This plate closes the top of an electric gripper and keeps two sliding jaws down. Datum: centre of the body's top face; jaws travel along x; mm.
- Jaws: 33.92 wide, 17.94 high, reaching x = ±62 when open. Their pads, 25 x 16 with 3 mm corners, rise to z 25 and move from x ±38.1 to ±28.1. Fingers lie on the pads and pass over the plate.
- Load: at each grip both jaws press up near the middle, 3.9 kN together.
- Body: M6 threads at x 0 and ±52.7, y ±24.5; 4 mm dowels, 5 proud, at (26, −21.5) and (−26, 21.5).
- Between the jaws a wedge rises to z 17.5; magnet arms, 7 wide at x ±7.25, reach y ±21.5 and z 4.5.
- Round 4 mm sensors slide in from above at (±7.25, ±25.9).
- The joint to the body must keep dust out.
- Room: 140 x 66. Quantity: 400 a year.

The jaws need a roof that is strong yet stays below the fingers. With the pads at 25 mm I make the plate 24 mm high. An 18 mm track leaves a 6 mm roof.

The bridge between the two windows is the critical section, 30.7 mm wide. If it takes the whole 3.9 kN over the 34 mm track, bending is 3900 x 34 / 8 / 184 = 90 N/mm². That repeats at every grip, so I choose 7075-T6 for its fatigue margin over 6061-T6. It is milled from below, above and both sides, then hard anodised because the jaws rub in it.

Each window is 35.5 x 16.5 mm: the pad plus its 10 mm travel and 0.25 mm all round. The track's mouth has a 0.8 mm lead-in, so the plate drops over the jaws. A 2.5 mm deep rebate round the underside takes a soft gasket in two halves, while the land inside it sits metal to metal on the body. Between the sensor grooves the land runs out to the plate's edge, and there only the metal contact keeps dust out.

The model, in CadQuery:

```python
"""Top plate."""

import math
import cadquery as cq

BODY_L = 140
BODY_W = 60
SHOULDER_ANGLE = 30  # from upright, for the chamfers on the plate's ends
SCALLOP_DEPTH = 6
SCALLOP_ANGLE = 30
SENSOR_X, SENSOR_MOUTH, SENSOR_MOUTH_DEPTH = 7.25, 5, 2
SENSOR_Y, SENSOR_D, SENSOR_NECK = 25.9, 4.2, 3  # C-slot for 4 mm round cylinder sensors, which slide in past the screw's head
POCKET_R = 4.5
PLATE_L, PLATE_H = 129, 24
PLATE_CHAMFER, PLATE_END_CHAMFER = 4, 2.2
BOLT_X = 52.7
BOLT_Y = 24.5
BOLT_M = 6
SEAT_W, SEAT_Z = 11, 13
SEAT_MOUTH_W, SEAT_MOUTH_Y = 12, 27.5  # the middle seats open into the sensor grooves
DOWEL_D = 4
DOWEL_L = 12
DOWEL_IN = 7
DOWEL_SLIP = 0.03
DOWEL_ROOM = 1.5
PLATE_DOWELS = [(26, -21.5), (-26, 21.5)]
TRACK_L, TRACK_W, TRACK_H, TRACK_LEAD_IN = 124.5, 34, 18, 0.8  # the jaws' guide
REBATE_H, LAND_X, LAND_Y = 2.5, 58.5, 25.7  # squeezes a gasket 3 mm thick by 17 per cent
STROKE = 10  # each jaw
PAD_X = 38.1
PAD_L = 25
PAD_W = 16
PAD_R = 3
PAD_GAP = 0.25
MAGNET_Y = 18
ARM_W = 7
ARM_GAP = 0.7
ARM_ROOM_H = 5.5
THREADS = {3: (0.5, 2.5, 3.4, 2.5), 5: (0.8, 4.2, 5.5, 4), 6: (1, 5, 6.6, 5), 8: (1.25, 6.8, 9, 6)}
BOLTS = [(x, y) for x in (-BOLT_X, 0, BOLT_X) for y in (-BOLT_Y, BOLT_Y)]
SENSORS = [(x, y) for x in (-SENSOR_X, SENSOR_X) for y in (-SENSOR_Y, SENSOR_Y)]


def tan(degrees):
    return math.tan(math.radians(degrees))


def bore(d, depth, lead):
    """A reamed bore that runs up from z = 0, with its lead-in; it ends in the drill's point."""
    return (
        cq.Workplane("XZ")
        .polyline([(0, 0), (d / 2 + lead, 0), (d / 2, lead), (d / 2, depth), (0, depth + d / 2 * tan(20))])
        .close()
        .revolve(360, (0, 0, 0), (0, 1, 0))
    )


def plan(length):
    """Top plate from above, with the four corner flats."""
    x = BODY_L / 2 - SCALLOP_DEPTH / math.sin(math.radians(SCALLOP_ANGLE))
    y = BODY_W / 2 - (length / 2 - x) * tan(SCALLOP_ANGLE)
    half = [(x, -BODY_W / 2), (length / 2, -y), (length / 2, y), (x, BODY_W / 2)]
    return cq.Workplane("XY").polyline(half + [(-a, -b) for a, b in half]).close()


def sensor_grooves():
    mouths = cq.Workplane("XY").rarray(2 * SENSOR_X, BODY_W, 2, 2)
    return (
        cq.Workplane("XY")
        .pushPoints(SENSORS)
        .circle(SENSOR_D / 2)
        .extrude(PLATE_H)
        .union(mouths.rect(SENSOR_MOUTH, 2 * SENSOR_MOUTH_DEPTH).extrude(PLATE_H))
        .union(mouths.rect(SENSOR_NECK, BODY_W - 2 * SENSOR_Y).extrude(PLATE_H, combine=False))
    )


def arm_rooms():
    """Where the arms of the magnet holders run."""
    width = ARM_W + 2 * ARM_GAP
    return (
        cq.Workplane("XY")
        .rarray(2 * SENSOR_X, 1, 2, 1)
        .slot2D(2 * MAGNET_Y + width, width, 90)
        .extrude(ARM_ROOM_H)
    )


def jaw_windows():
    return (
        cq.Workplane("XY")
        .rarray(2 * PAD_X - STROKE, 1, 2, 1)
        .rect(PAD_L + STROKE + 2 * PAD_GAP, PAD_W + 2 * PAD_GAP)
        .extrude(PLATE_H)
        .edges("|Z")
        .fillet(PAD_R + PAD_GAP)
    )


def screw_seats():
    mouths = (
        cq.Workplane("XY")
        .workplane(offset=SEAT_Z)
        .rarray(1, 2 * SEAT_MOUTH_Y + SEAT_MOUTH_W, 1, 2)
        .slot2D(2 * SEAT_MOUTH_W, SEAT_MOUTH_W, 90)
        .extrude(PLATE_H)
    )
    return (
        cq.Workplane("XY")
        .workplane(offset=SEAT_Z)
        .pushPoints([(x, y + math.copysign(SEAT_W / 2, y)) for x, y in BOLTS])
        .slot2D(2 * SEAT_W, SEAT_W, 90)
        .extrude(PLATE_H)
        .union(mouths)
    )


def plate_land():
    """What stands on the body; the two halves of the gasket lie round it."""
    return (
        cq.Workplane("XY")
        .rect(2 * LAND_X, 2 * LAND_Y)
        .extrude(REBATE_H)
        .union(cq.Workplane("XY").rect(2 * SENSOR_X, BODY_W).extrude(REBATE_H))
    )


x = PLATE_L / 2
end_chamfers = (
    cq.Workplane("XZ")
    .polyline([(x, PLATE_H - PLATE_END_CHAMFER), (x, PLATE_H), (x - PLATE_END_CHAMFER * tan(SHOULDER_ANGLE), PLATE_H)])
    .close()
    .extrude(BODY_W, both=True)
    .mirror("YZ", union=True)
)
rebate = cq.Workplane("XY").rect(BODY_L, 2 * BODY_W).extrude(REBATE_H).cut(plate_land())
track = cq.Workplane("XY").rect(TRACK_L, TRACK_W).extrude(TRACK_H).edges("|Z").fillet(POCKET_R)
track_mouth = (
    cq.Sketch()
    .rect(TRACK_L + 2 * TRACK_LEAD_IN, TRACK_W + 2 * TRACK_LEAD_IN)
    .vertices()
    .fillet(POCKET_R + TRACK_LEAD_IN)
)

plate = (
    cq.Workplane("XY")
    .box(PLATE_L, BODY_W, PLATE_H, centered=(True, True, False))
    .edges("|X and >Z")
    .chamfer(PLATE_CHAMFER)
    .cut(end_chamfers)
    .intersect(plan(PLATE_L).extrude(PLATE_H))
    .cut(sensor_grooves())
    .cut(rebate)
    .cut(track)
    .cut(cq.Workplane("XY").placeSketch(track_mouth).extrude(TRACK_LEAD_IN, taper=45))
    .cut(arm_rooms())
    .cut(jaw_windows())
    .cut(screw_seats())
    .cut(cq.Workplane("XY").pushPoints(BOLTS).circle(THREADS[BOLT_M][2] / 2).extrude(PLATE_H))
)
for x, y in PLATE_DOWELS:
    plate = plate.cut(bore(DOWEL_D + DOWEL_SLIP, DOWEL_L - DOWEL_IN + DOWEL_ROOM, 0.3).translate((x, y, 0)))

result = plate
```
